- Widens a 54 mm busbar adapter by 9 mm on each side and covers the live bars there from the front, above and below.
- Datum: height forward from the bars' front plane, z from the adapter's foot.
- The adapter's base has the same outline, z 60 to 260, front at height 15. From its side stand two split pegs, Ø3.5 and 9 long, at height 5, z 68.5 and 184. Their barbs stand 0.65 proud, above and below, and catch 8.1 from the base. A dowel Ø5.4, 6 long, stands at height −5.5, z 236.
- Top bar: upper edge at z 225.5, up to 10 thick. It should stop the adapter twisting. The other two bars lie 60 and 120 lower; all three are 12 to 30 wide.
- Rail feet hover at height 15.4 and may press back when a screwdriver pushes with 100 N.
- One design must fit left and right.
- Dry cabinet, 690 V. 40,000 a year.

Left and right would normally need two tools. Here both flat sides carry the same holes and barb seats, so a single injection mould makes all 40,000.

The part is PA6-GF30 V0, hollow and open at the back, with side walls of 1.5 to 1.9 mm and a 2 mm front. Six cross ribs stiffen the front under the rail feet.

The peg holes are Ø3.9, which leaves each barb 0.45 mm of catch a side, in a seat 1.1 mm deep so that nothing passes the 9 mm width. The dowel hole is Ø6, 0.3 mm clear all round, so the three fixings do not fight over tolerances.

Guards at top and bottom reach back to height −27, well behind a 10 mm bar. Under the upper one, a rest 5 mm deep stands 0.2 to 0.3 mm above the top bar and stops twisting. Two slides form the sides and their holes.

The model, in CadQuery:

```python
"""Side module."""

import cadquery as cq

LENGTH = 260
MODULE = 9
DRAFT, WALL, RIB, PLAY, EDGE_R = 0.6, 2, 1.6, 0.2, 0.8
FOOT, BASE_H, PARTING_H, GUARD_H, CHEEK_H = 60, 15, 5, -27, -18
GUARD_TAPER, GUARD_TIP, GUARD_WALL, CHEEK_Z = 1.5, 5, 3.2, 226
PEGS, PEG_D = (68.5, 184), 3.5
PEG_BARB = 0.65
PEG_SEAT = 1.1
DOWEL_H = -5.5
DOWEL_Z = 236
DOWEL_HOLE = 6
NOTCHES, NOTCH, NOTCH_H, FIN_Z, FIN_H = (76.5, 176), 3.5, 6.5, 180.5, -5
REST_H, MARK_H, MARK, MARK_DEPTH, MARKS = -5, 11, (2, 1.6), 0.25, 39
MODULE_RIBS = (90, 120, 150, FIN_Z, 205, 228)
HOLE_PITCH = 5


def side(x):
    """A workplane at x, for profiles in (height, z); it extrudes towards -x."""
    return cq.Workplane(cq.Plane(origin=(x, 0, 0), xDir=(0, -1, 0), normal=(-1, 0, 0)))


def about(middle, half):
    return middle - half, middle + half


def wider(span, by):
    return span[0] - by, span[1] + by


def pad(xs, zs, start, end):
    """A rectangular pad or pocket from height start to height end, narrowing by the draft."""
    plane = cq.Plane(origin=(sum(xs) / 2, -start, sum(zs) / 2), xDir=(1, 0, 0),
                     normal=(0, -1 if end > start else 1, 0))
    return cq.Workplane(plane).rect(xs[1] - xs[0], zs[1] - zs[0]).extrude(abs(end - start), taper=DRAFT)


def across(points, xs):
    """A profile in (height, z), extruded across the width."""
    return side(max(xs)).polyline(points).close().extrude(abs(xs[1] - xs[0]))


def cross_rounds(centres, d, xs):
    """Pins or holes at (height, z), across the width."""
    return side(max(xs)).pushPoints(centres).circle(d / 2).extrude(abs(xs[1] - xs[0]))


def guard_outline():
    """Side outline: guards reach back above and below the bars; the cheek under the upper one has a rest for the top bar."""
    lean = 0.3
    return [(BASE_H, FOOT + lean), (BASE_H, LENGTH - lean), (PARTING_H, LENGTH), (GUARD_H, LENGTH - GUARD_TAPER),
            (GUARD_H, LENGTH - GUARD_TIP), (CHEEK_H - 1, LENGTH - GUARD_TIP - lean), (CHEEK_H, CHEEK_Z + 2 * lean), (REST_H - 1, CHEEK_Z + lean),
            (REST_H, CHEEK_Z - PLAY), (0, CHEEK_Z - lean), (0, FOOT + GUARD_TIP + lean), (GUARD_H, FOOT + GUARD_TIP), (GUARD_H, FOOT + GUARD_TAPER), (PARTING_H, FOOT)]


def cut_hollows(body):
    """Pockets between the side module's cross ribs, open to the back."""
    ends = [FOOT + GUARD_WALL - 0.5, *MODULE_RIBS, LENGTH - GUARD_WALL + 0.5]
    for zs in zip(ends, ends[1:]):
        body = body.cut(pad(about(0, MODULE / 2 - RIB + 0.1), wider(zs, -0.4), GUARD_H, BASE_H - WALL))
    return body


def cut_holes(body, s):
    """Holes in one wall for the base's pegs and dowel, with seats for the barbs, and a row of shallow marks 5 mm apart."""
    pegs = [(PARTING_H, z) for z in PEGS]
    marks = (
        side(s * MODULE / 2)
        .center(MARK_H, (FOOT + LENGTH) / 2)
        .rarray(HOLE_PITCH, HOLE_PITCH, 1, MARKS)
        .rect(*MARK)
        .extrude(s * MARK_DEPTH)
    )
    return (
        body
        .cut(cross_rounds(pegs, PEG_D + 2 * PLAY, (s * WALL, s * MODULE / 2)))
        .cut(cross_rounds(pegs, PEG_D + 2 * PEG_BARB + PLAY, (s * (MODULE / 2 - PEG_SEAT), s * MODULE / 2)))
        .cut(cross_rounds([(DOWEL_H, DOWEL_Z)], DOWEL_HOLE, (s * WALL, s * MODULE / 2)))
        .cut(marks)
    )


module = across(guard_outline(), about(0, MODULE / 2))
module = module.edges("|Z").edges("<Y").fillet(EDGE_R)
module = module.union(pad(about(0, MODULE / 2), about(FIN_Z, 1), 0, FIN_H))
for z in NOTCHES:
    low, high = about(z, NOTCH / 2)
    module = module.cut(across([(NOTCH_H, low), (NOTCH_H, high), (0, high + 0.5), (0, low - WALL), (WALL, low - PLAY)], about(0, MODULE)))
module = cut_hollows(module)
for s in (-1, 1):
    module = cut_holes(module, s)

result = module
```
